This part joins one wheel of a small hand-pushed car to its bearings and turns with the wheel. Measure from the outer face of the outboard bearing. Inward lie two 4 mm bearings and a spacer, 11.3 mm in all, then a 1 mm shim and a 5 mm high M4 lock nut; the bearing bores have corners of 0.1 mm radius, and their outer rings begin at 7.1 mm diameter. Outward, the wheel's hub must start at 11 mm: it is 7 mm long with a 4.1 mm bore, followed by 4.5 mm of rim, a 0.8 mm washer and another such nut. The wheel can carry 52 N, acting 16.4 mm outward. Both nuts must be tightened with ordinary hand tools. Forty a year, indoors.

Both stacks come to 17.3 mm, so the two ends can be identical: 18.5 mm long, with 11.5 mm of plain journal and 7 mm of M4 thread. One turning set-up serves both, and the axle can't go in the wrong way round. Both bearings sit on plain journal, not on thread.

At the bearing's shoulder the load gives 52 × 16.4 = 853 N·mm, or 137 MPa on 3.99 mm. Free-cutting steel carries that, and zinc plating keeps off rust.

The middle is left as 8 mm hexagon bar, which gives a spanner its grip for the inner nut; the outer is tightened against that one. Its end face would rub on the outer ring, so a step 5.6 mm across and 0.5 mm high at each end touches only the inner one. The shoulder's root radius is 0.1 mm. Any larger, and the ring would ride on the fillet and not seat.

The model, in FreeCAD:

```python
"""Stub axle. Alike at both ends: one journal takes the bearings, the other the hub and wheel.

z runs outward from the middle of the hexagon, so the outer face of the outboard bearing is at z = -5.5.
"""

import math
import FreeCAD as App
import Part
from FreeCAD import Vector

AXLE_D, AXLE_FIT, AXLE_END, AXLE_THREAD, AXLE_LEAD = 4, 0.01, 18.5, 7, 0.5  # both bearings sit on the plain journal
COLLAR_AF, COLLAR_L, COLLAR_STEP_D, COLLAR_STEP, COLLAR_EDGE = 8, 11, 5.6, 0.5, 0.4
BEARING_CORNER_R = 0.1  # the least corner of an MF84ZZ's bore, and so the largest radius at the axle's shoulders


def turned(points):
    """A body of revolution about z through (radius, z) points."""
    profile = Part.makePolygon([Vector(x, 0, z) for x, z in points + points[:1]])
    return Part.Face(profile).revolve(Vector(0, 0, 0), Vector(0, 0, 1), 360)


def hexagon(across_flats, length, edge):
    """A hexagon bar on z = 0 with its corners turned off at both ends."""
    r, corner = across_flats / 2, across_flats / math.sqrt(3) + 0.01
    ends = turned([(0, 0), (r - 0.05, 0), (corner, edge), (corner, length - edge), (r - 0.05, length), (0, length)])
    radius = across_flats / math.sqrt(3)
    points = [Vector(radius * math.cos(math.radians(a)), radius * math.sin(math.radians(a)), 0) for a in range(0, 360, 60)]
    bar = Part.Face(Part.makePolygon(points + points[:1])).extrude(Vector(0, 0, length))
    return bar.common(ends)


r, half, lead = (AXLE_D - AXLE_FIT) / 2, COLLAR_L / 2, AXLE_LEAD
tip, thread = half + AXLE_END, half + AXLE_END - AXLE_THREAD
end = [(COLLAR_STEP_D / 2, half), (r, half), (r, thread), (AXLE_D / 2, thread), (AXLE_D / 2, tip - lead), (AXLE_D / 2 - lead, tip), (0, tip)]
shaft = turned([(x, -z) for x, z in end[::-1]] + end)
shoulders = [
    e for e in shaft.Edges
    if isinstance(e.Curve, Part.Circle)
    and abs(e.Curve.Radius - r) < 0.001
    and abs(abs(e.Curve.Center.z) - half) < 0.01
]
shaft = shaft.makeFillet(BEARING_CORNER_R, shoulders)
collar = hexagon(COLLAR_AF, COLLAR_L - 2 * COLLAR_STEP, COLLAR_EDGE)
axle = shaft.fuse(collar.translated(Vector(0, 0, COLLAR_STEP - half))).removeSplitter()

result = axle
Part.show(result)
```
